This yoke closes a three-limb transformer core after the coils have been lowered over the limbs. Datum is the centre limb's axis at the yoke's mid-height.

- Limbs stand at 0 and ±265 mm. Their strips are 116, 110, 100, 90, 76, 60 and 40 mm wide, stacked to depths of 108, 132, 154, 168, 182, 194 and 204 mm. Their upper ends will be cut to your joint.
- Clamps press front and rear, 102 mm from the middle, through boards. Their 12 mm cross rods pass at ±350 mm, at mid-height.
- A padded tie lies 63 mm above mid-height; the coils end 70 mm below.
- A 20 × 0.5 mm earth strap enters from above, 100 mm left and 87 mm in front, and ends 10 mm below mid-height.

Flux: 7.45 V a turn at 50 Hz. The whole core may lose 450 W. It works in oil; 600 a year.

The yoke carries the limbs' flux, so it gets the same seven strip widths and depths. That is 208 cm² gross, or about 200 cm² of iron: 7.45/(4.44 × 50 × 0.020) = 1.68 T.

Grain-oriented steel has low loss only along its rolling direction. I shear the strips with that direction lengthwise and meet the limbs at 45°, so the flux changes direction at the joint and not across the grain. The widest strip is nominally 646 mm long on top and 414 mm below. A 90° notch in its lower edge reaches mid-height and takes the centre limb.

The joints shift every two strips, in the order -5, 0, +5 mm from the middle of the stack outward, so no gap runs straight through it and flux can pass a gap through the neighbouring strips. Two strips of 0.27 mm with their coating make a group about 0.55 mm thick; only in the middle, where two groups with the same shift meet, do four strips lie in line. In groups of 5 to 12 mm most of the flux would have to cross the gaps, which raises the loss and the magnetising current. I ask the limbs' designer to cut their upper ends in the same pairs and the same order. Loose strips can be laced in a few at a time above the finished coils.

The cross rods pass beyond the ends, so no hole narrows the iron. A 0.5 mm space between two of the 76 mm strips takes the earth strap, 48 mm deep.

The model, in build123d:

```python
"""Top yoke: the bottom yoke's strips the other way up, with room between two of them for the earth strap."""

from math import ceil
from build123d import *

PHASE_PITCH = 265
PACKETS = ((116, 54), (110, 66), (100, 77), (90, 84), (76, 91), (60, 97), (40, 102))  # strip width, half the stack
BOOK_T, STEP_LAPS = 0.56, (-5, 0, 5)  # a book is two strips of 0.27 with their coating; how far the joints of successive books are shifted
CLAMP_H = 80
STRAP_X = -100
STRAP_Y = -87
STRAP_W = 20
STRAP_T = 0.5
STRAP_DEPTH = 50
HANGING = (Align.CENTER, Align.CENTER, Align.MAX)
FRONT = (0, -1, 0)


def outline(corners, plane=Plane.XZ):
    """A closed sketch through corners (u, v); a third number is that corner's radius."""
    with BuildSketch(plane) as sketch:
        Polygon(*[corner[:2] for corner in corners], align=None)
        for u, v, radius in (corner for corner in corners if len(corner) == 3):
            fillet(sketch.vertices().sort_by_distance((u, v, 0))[0], radius)
    return sketch.sketch


def stepped_stack(lamination):
    """Books of mitred strip stacked along y; lamination gives a strip's corners from half its width and the shift of its joints."""
    books, start = [], 0
    for width, half_stack in PACKETS:
        count = ceil((half_stack - start) / BOOK_T)
        books += [(width, start + k * (half_stack - start) / count, (half_stack - start) / count) for k in range(count)]
        start = half_stack
    with BuildPart() as piece:
        add([extrude(outline(lamination(width / 2, STEP_LAPS[k % len(STEP_LAPS)]), Plane.XZ.offset(y)), thickness, dir=FRONT, mode=Mode.PRIVATE)
             for k, (width, y, thickness) in enumerate(books)])  # all at once: one by one, so many books are slow to join
        mirror(about=Plane.XZ)
    return piece.part


def make_bottom_yoke():
    x = PHASE_PITCH
    return stepped_stack(lambda w, s: [(-x - w - s, -w), (x + w + s, -w), (x - w + s, w), (w - s, w), (0, s), (s - w, w), (w - x - s, w)])


with BuildPart() as piece:
    add(make_bottom_yoke(), rotation=(180, 0, 0))
    with Locations((STRAP_X, STRAP_Y - STRAP_T / 2, CLAMP_H / 2)):
        Box(STRAP_W, STRAP_T, STRAP_DEPTH, align=HANGING, mode=Mode.SUBTRACT)

result = piece.part
```
